Under an outdoor robot, this cover closes a 250 × 258 opening (across × along) in the hull's flat floor and carries the battery, 9 kg with its tray, through bumps of 3 g. From the opening's centre, M4 threaded standoffs end 2 below the floor at 137 to each side (100 ahead, level and 100 behind) and at 141 ahead and behind (100 left, centre and 100 right); the tray's M4 screws lie at 105 across and 60 along; and two turning catches, with 16 mm posts at 50 left, 163 behind and 50 right, 163 ahead, swing arms 21 inward to hold the cover while its screws are out. It presses a 3 mm foam gasket to 2, clamps the battery between foam pads of 220 × 24 (two below it and two above, 108 ahead and behind, each squeezed from 6 to 4), takes a push-in drain for a 10 mm hole at its middle, must stay within the 300 mm width of the hull, and is needed 100 times a year.

Carrying the battery is the easy part: 9 kg at 3 g is 265 N, and its two lower pads, squeezed by a third like the gasket, push with about 530 N more. Spread to twelve screws, that is under 70 N each. Keeping the foam evenly squeezed decides the thickness. Foam at about 50 kPa on a 20 mm rim pushes with 1 N/mm, and between screws 100 apart a 3 mm rim bows by about 0.1 mm, out of 1 mm of squeeze. At the front and rear the pads add up to 1.2 N/mm, which makes it about 0.2 mm there: still even enough.

So it is a flat plate of 3 mm 5052, laser cut and powder coated, with no folds that would hang lower over the ground. It measures 296 × 304, which leaves 11 mm outside the screws. Lengthwise its edge lies 152 from the middle: 3 mm clear of the catches' posts, and with 10 mm resting on their arms.

All screw holes are 4.5, to forgive the spread of twelve standoffs. The 10 mm hole for the drain is in the centre, inside the gasket.

The model, in FreeCAD:

```python
"""Battery hatch."""

import FreeCAD as App
import Part
from FreeCAD import Vector

SHEET = 3
CLEAR = {3: 3.4, 4: 4.5, 5: 5.5, 6: 6.6}
HATCH = (296, 304)
HATCH_SCREWS = [(s * 137, y) for s in (1, -1) for y in (-100, 0, 100)] + [(x, s * 141) for s in (1, -1) for x in (-100, 0, 100)]
DRAIN_HOLE = 10
CRADLE_SCREWS = [(x, y) for x in (-105, 105) for y in (-60, 60)]
Z = Vector(0, 0, 1)


def on(points, z):
    """Places at the points (x, y) of one level."""
    return [Vector(x, y, z) for x, y in points]


def drill(shape, places, d, depth):
    """Holes that go down the z of each place."""
    return shape.cut([Part.makeCylinder(d / 2, depth, place, -Z) for place in places])


def plate(size, radius, t):
    width, height = size
    box = Part.makeBox(width, height, t, Vector(-width / 2, -height / 2, 0))
    corners = [e for e in box.Edges if e.BoundBox.ZLength > t / 2]
    return box.makeFillet(radius, corners)


hatch = plate(HATCH, 6, SHEET)
hatch = drill(hatch, on(HATCH_SCREWS + CRADLE_SCREWS, SHEET), CLEAR[4], SHEET)
hatch = drill(hatch, on([(0, 0)], SHEET), DRAIN_HOLE, SHEET)

result = hatch
Part.show(result)
```
